- Carries the left gearmotor of a robot and leads its heat towards the body wall.
- Datum: output shaft axis; u to the tail, v up, seen from outside.
- Gearbox, on the inner face: ø84, pilot ø50, four M6 threads on a 65 mm circle at 45 degrees.
- Motor: ø76, axis at v 31 pointing to -u, starting at u -46. It reaches 3 mm past the gearbox's mounting face.
- Wall side: three 22 mm posts with M8 threads at u -63, v 58; u -63, v -56; u 0, v -56.
- A chain runs 8.3 mm outside the gearbox face and pulls with up to 1.2 kN, centred 15 mm outside that face.
- Dry, warm. 25 a year.

The plate lies between gearbox and chain, with 8.3 mm for everything. I take 6 mm of 5052-H32, which leaves 2.3 mm to the chain. The gearbox screws are therefore countersunk into the outer face, 13.5 mm wide. Aluminium also conducts the heat to the posts.

The chain pulls 12 mm outside the plate's middle: 1,200 x 12 = 14 N m. Over the 63 mm between the post columns that is about 230 N, which M8 screws carry easily.

The outline is a taut band round a 44 mm radius at the gearbox and 12 mm radii at the three 9 mm post holes. The pilot hole is 50.3 mm.

The motor bulges 3 mm into the plate. At that depth it is 2 x √(38² - 35²) = 30 mm wide, so a 32 mm notch from the front edge clears it. Laser cutting makes the whole outline; only the countersinks follow.

CAD program (build123d, mm):

```python
"""Left motor plate."""

from math import asin, atan2, cos, degrees, hypot, radians, sin
from build123d import *

CLEAR = {3: 3.4, 4: 4.5, 5: 5.5, 6: 6.6, 8: 9, 10: 11}
OUTPUT = (-162, 187)
MOTOR_BOLTS = [(-225, 245), (-225, 131), (OUTPUT[0], 131)]
GEARBOX_D = 84
GEARBOX_PCD = 65
GEARBOX_PILOT = 50
WORM_UP = 31
MOTOR_D = 76
MOTOR_PLATE_T, MOTOR_PLATE_EAR, MOTOR_PLATE_HEAD, MOTOR_NOTCH, MOTOR_PLATE_SINK = 6, 12, 44, 16, 13.5


def polar(r, angle, about=(0, 0)):
    return about[0] + r * cos(radians(angle)), about[1] + r * sin(radians(angle))


def shifted(points, by):
    return [(u + by[0], v + by[1]) for u, v in points]


def tangents(circles):
    """Heading and length of each straight of a band round circles (centre, radius); a negative radius lies outside the band."""
    runs = []
    for (a, ra), (b, rb) in zip(circles, circles[1:] + circles[:1]):
        span = hypot(b[0] - a[0], b[1] - a[1])
        lean = asin((rb - ra) / span)
        runs.append((degrees(atan2(b[1] - a[1], b[0] - a[0]) - lean), span * cos(lean)))
    return runs


GEARBOX_SCREWS = [polar(GEARBOX_PCD / 2, a) for a in (45, 135, 225, 315)]


def band(circles):
    """The face inside a taut band round circles, taken anticlockwise."""
    runs = tangents(circles)
    with BuildSketch() as face:
        with BuildLine():
            for k, (centre, r) in enumerate(circles):
                onto, (off, length) = runs[k - 1][0], runs[k]
                wrap = (off - onto) % 360 if r > 0 else -((onto - off) % 360)
                ThreePointArc(*(polar(r, onto - 90 + wrap * f, centre) for f in (0, 0.5, 1)))
                Line(polar(r, off - 90, centre), polar(length, off, polar(r, off - 90, centre)))
        make_face()
    return face.sketch


def pierced(outline, t, *holes):
    """A flat plate from its outline, with holes (diameter, places)."""
    with BuildPart() as plate:
        extrude(outline, amount=t, dir=(0, 0, 1))
        for d, places in holes:
            with Locations(*places):
                Hole(d / 2)
    return plate.part


def oblong(length, width, r, at=(0, 0)):
    with BuildSketch() as face:
        with Locations(at):
            RectangleRounded(length, width, r)
    return face.sketch


s = -1

upper, lower, foot = shifted(MOTOR_BOLTS, (-OUTPUT[0], -OUTPUT[1]))
outline = band([((0, 0), MOTOR_PLATE_HEAD), (upper, MOTOR_PLATE_EAR), (lower, MOTOR_PLATE_EAR), (foot, MOTOR_PLATE_EAR)])
with BuildPart() as plate:
    add(pierced(outline, MOTOR_PLATE_T, (GEARBOX_PILOT + 0.3, [(0, 0)]), (CLEAR[8], [upper, lower, foot])))
    with Locations(*(Plane((u, v, MOTOR_PLATE_T * (s < 0)), z_dir=(0, 0, -s)) for u, v in GEARBOX_SCREWS)):
        CounterSinkHole(CLEAR[6] / 2, MOTOR_PLATE_SINK / 2, counter_sink_angle=90)
    extrude(oblong(MOTOR_D, 2 * MOTOR_NOTCH, 5, (-GEARBOX_D / 2 + 2 - MOTOR_D / 2, WORM_UP)), amount=MOTOR_PLATE_T, mode=Mode.SUBTRACT)

result = plate.part
```
